In the shoulder of a hand-posed figure, a bent stainless fork turns on a fixed stud and must stay where staff leave it. This part goes under the fork's base and turns with it.

- The stud is 6 mm in diameter. Its stainless flange, 28 mm across, is the face to rub on.
- A 5 mm stop pin stands 2.6 mm out of the flange, 10 mm from the stud's axis. The fork may turn 60° each way from the middle.
- The fork's base is 2 mm sheet, at least 20 × 22 mm, with a 6.8 mm hole that clears the stud.
- Springs press fork and flange together with 1,730 N, through a 12 mm washer round the stud.
- The arm's weight turns the joint with up to 2 N m, also against the stops.
- Dry, indoors, no lubrication. 1,200 a year.

One flat plate can be the friction face, the bearing on the stud and the stop. Brass suits all three: it rubs on stainless without seizing, at a friction of about 0.35. The springs press close to the stud, so I reckon with a rubbing radius of 5.6 mm: 0.35 × 1,730 × 0.0056 = 3.4 N m, against the 2 N m needed.

The plate is 28 mm across, like the flange, and 3 mm thick, so the pin ends 0.4 mm short of the fork. The 6.2 mm bore runs on the stud while the steel fork stays clear of it.

A notch, open at the rim, gives the pin its 60° each way. Its ends are rounded to 5.6 mm to seat the 5 mm pin. At a stop, 2 N m is 200 N on about 13 mm², or 15 MPa. The plate is laser cut from sheet and silver brazed to the fork.

CAD program (CadQuery, mm):

```python
"""Arm swivel plate."""

import math
import cadquery as cq

BOLT = 6
PLATE = 3
PIN = 5
PIN_R = 10
FLANGE = 28
PIN_PLAY = 0.6
BOLT_PLAY = 0.2
SWIVEL = 60  # a swivel plate's notch lets its fork turn this far each way


def polar(start, length, angle):
    return start[0] + length * math.cos(math.radians(angle)), start[1] + length * math.sin(math.radians(angle))


half = SWIVEL - math.degrees(PIN_PLAY / 2 / PIN_R)
slot_r = (PIN + PIN_PLAY) / 2
right, left = 90 - half, 90 + half
center = (0, 0)

# the pin's curved slot, open to the rim between its round ends
notch = (
    cq.Workplane("XY")
    .moveTo(*polar(center, PIN_R - slot_r, right))
    .threePointArc((0, PIN_R - slot_r), polar(center, PIN_R - slot_r, left))
    .threePointArc(polar(polar(center, PIN_R, left), slot_r, left + 90), polar(center, PIN_R + slot_r, left))
    .lineTo(*polar(center, 2 * FLANGE, left))
    .lineTo(*polar(center, 2 * FLANGE, right))
    .lineTo(*polar(center, PIN_R + slot_r, right))
    .threePointArc(polar(polar(center, PIN_R, right), slot_r, right - 90), polar(center, PIN_R - slot_r, right))
    .close()
    .extrude(PLATE)
)

result = (
    cq.Workplane("XY")
    .circle(FLANGE / 2)
    .circle((BOLT + BOLT_PLAY) / 2)
    .extrude(PLATE)
    .cut(notch)
)
```
